Keep spatter and grinding dust out of a gear case from the front. The case is 69 mm high, from z 14 to 83. Its front face lies at y -236, from x -117 to 224; at the left it turns back at 45 degrees for another 99 mm.

M5 threads wait in the case's edges: on the front at x -62, 60 and 182, z 78, and at x 218, z 48.5; on the slanting face 70 mm from the corner, at z 78 and 20. An insulating pad for a current brush is clamped against the front, through this part, by two M6 screws at x ±32, z 58, into a post behind. The pad needs a flat seat.

The part carries no load beyond that clamping, and comes off for service. 200 a year.

One strip of 1.5 mm DC01 sheet covers both faces, with a single 45 degree bend at the corner. Two flat pieces would leave a joint exactly where dust settles. The inner bend radius is 1.5 mm.

The cover is as high as the case, 69 mm, so it closes against the edges of top and floor without flanges. The slanting leg is 99.1 mm long, measured outside from the corner, so that it doesn't stand out beyond the end of the case's own face. The sheet's outer corner lies 0.6 mm before the case's, so a leg of 98 mm would stop 1.6 mm short of that end and leave a slot 1.6 mm wide and 47 mm high between top and floor, where dust gets in. This leg stops 0.5 mm short, as room for bending and paint, and a bead of silicone sealant closes that gap when the cover is fitted, and again after each service.

Six 5.5 mm holes match the M5 threads. Two 6.6 mm holes let the pad's screws pass to the post. The sheet is simply clamped between pad and post there, and being flat and thin it doesn't disturb the pad's seat. All holes are cut by the laser with the outline, before bending. Paint keeps the rust off.

The part in build123d (millimetres):

```python
"""Front cover."""

import math
from collections import namedtuple
from build123d import *

def polar(radius, angle, centre=(0, 0)):
    return centre[0] + radius * math.cos(math.radians(angle)), centre[1] + radius * math.sin(math.radians(angle))


CLEARANCE = {3: 3.4, 4: 4.5, 5: 5.5, 6: 6.6, 8: 9, 10: 11, 12: 13.5}  # ISO 273, medium
SKIM = 1
SHEET, SHEET_BEND = 1.5, 1.5  # covers: thickness and inner radius
Gear = namedtuple("Gear", "module teeth shift width")
SECTOR = Gear(2.5, 215, -0.35, 25)
CASE_TOP, CASE_BOTTOM, CASE_T, FLOOR_T = 83, 14, 10, 12
CASE_H = CASE_TOP - CASE_BOTTOM
CASE_FRONT = -236
TRUNNION_X, CHEEK_T = 224, 12  # the trunnions seat on the right cheek and on the sector
CASE_RIGHT, CASE_LEFT = TRUNNION_X - CHEEK_T, -TRUNNION_X + SECTOR.width + CHEEK_T
CASE_CHAMFER, REAR_FACET = 70, 30  # the rear follows the table gear in facets of 30 degrees
REAR_CORNERS = [polar(CASE_RIGHT / math.cos(math.radians(REAR_FACET / 2)), (k + 0.5) * REAR_FACET) for k in range(5)]
CASE_EAR = CASE_LEFT - CHEEK_T + SKIM  # the last facet runs on behind the left cheek's end
CHEEK_REAR = REAR_CORNERS[-1][1] - (REAR_CORNERS[-1][0] - CASE_EAR) / math.tan(math.radians(REAR_FACET))
CASE_OUTLINE = [(CASE_LEFT + CASE_CHAMFER, CASE_FRONT), (CASE_RIGHT, CASE_FRONT), *REAR_CORNERS, (CASE_EAR, CHEEK_REAR), (CASE_LEFT, CHEEK_REAR), (CASE_LEFT, CASE_FRONT + CASE_CHAMFER)]
COVER_CORNER = SHEET * math.tan(math.radians(22.5))
FRONT_COVER_GAP = 0.5  # from the slanting leg to the end of the case's face; closed with silicone sealant
FRONT_COVER_PATH = [polar(CASE_CHAMFER * math.sqrt(2) + COVER_CORNER - FRONT_COVER_GAP, 135, (CASE_OUTLINE[0][0] - COVER_CORNER, CASE_FRONT - SHEET)), (CASE_OUTLINE[0][0] - COVER_CORNER, CASE_FRONT - SHEET), (TRUNNION_X, CASE_FRONT - SHEET)]
COVER_SCREW = 5
RETURN_SCREW = (*polar(70, 135, CASE_OUTLINE[0]), 225)
FRONT_TOP_SCREWS = [*[(x, CASE_FRONT, -90) for x in (-62, 60, 182)], RETURN_SCREW]
TOP_MID, FLOOR_MID, CASE_MID = CASE_TOP - CASE_T / 2, CASE_BOTTOM + FLOOR_T / 2, (CASE_TOP + CASE_BOTTOM) / 2
FRONT_COVER_SCREWS = [*[(*s, TOP_MID) for s in FRONT_TOP_SCREWS], (*RETURN_SCREW, FLOOR_MID), (TRUNNION_X - CHEEK_T / 2, CASE_FRONT, -90, CASE_MID)]
PAD_SCREWS = [(-32, 58), (32, 58)]


def inner_path(path, thickness):
    """The inner face of a folded strip whose outer face runs anticlockwise along path."""
    ways = [(Vector(b) - Vector(a)).normalized() for a, b in zip(path, path[1:])]
    lefts = [Vector(-way.Y, way.X) for way in ways]
    return [Vector(p) + (a + b) * (thickness / (1 + a.dot(b))) for p, a, b in zip(path, lefts[:1] + lefts, lefts + lefts[-1:])]


def folded(path, thickness=SHEET, radius=SHEET_BEND, plane=Plane.XY):
    inner = inner_path(path, thickness)
    with BuildSketch(plane) as section:
        with BuildLine():
            FilletPolyline(*path, radius=radius + thickness)
            FilletPolyline(*inner, radius=radius)
            Line(path[0], inner[0])
            Line(path[-1], inner[-1])
        make_face()
    return section.sketch


def on_edge(x, y, angle, z, out=0):
    """A screw's seat on an upright face that looks toward angle."""
    return Plane((*polar(out, angle, (x, y)), z), z_dir=(*polar(1, angle), 0)).location


with BuildPart() as cover:
    extrude(folded(FRONT_COVER_PATH, plane=Plane.XY.offset(CASE_BOTTOM)), amount=CASE_H, dir=(0, 0, 1))
    with Locations(*[on_edge(*screw) for screw in FRONT_COVER_SCREWS]):
        Cylinder(CLEARANCE[COVER_SCREW] / 2, 4 * SHEET, mode=Mode.SUBTRACT)
    with Locations(*[on_edge(x, CASE_FRONT, -90, z) for x, z in PAD_SCREWS]):
        Cylinder(CLEARANCE[6] / 2, 4 * SHEET, mode=Mode.SUBTRACT)

result = cover.part
```
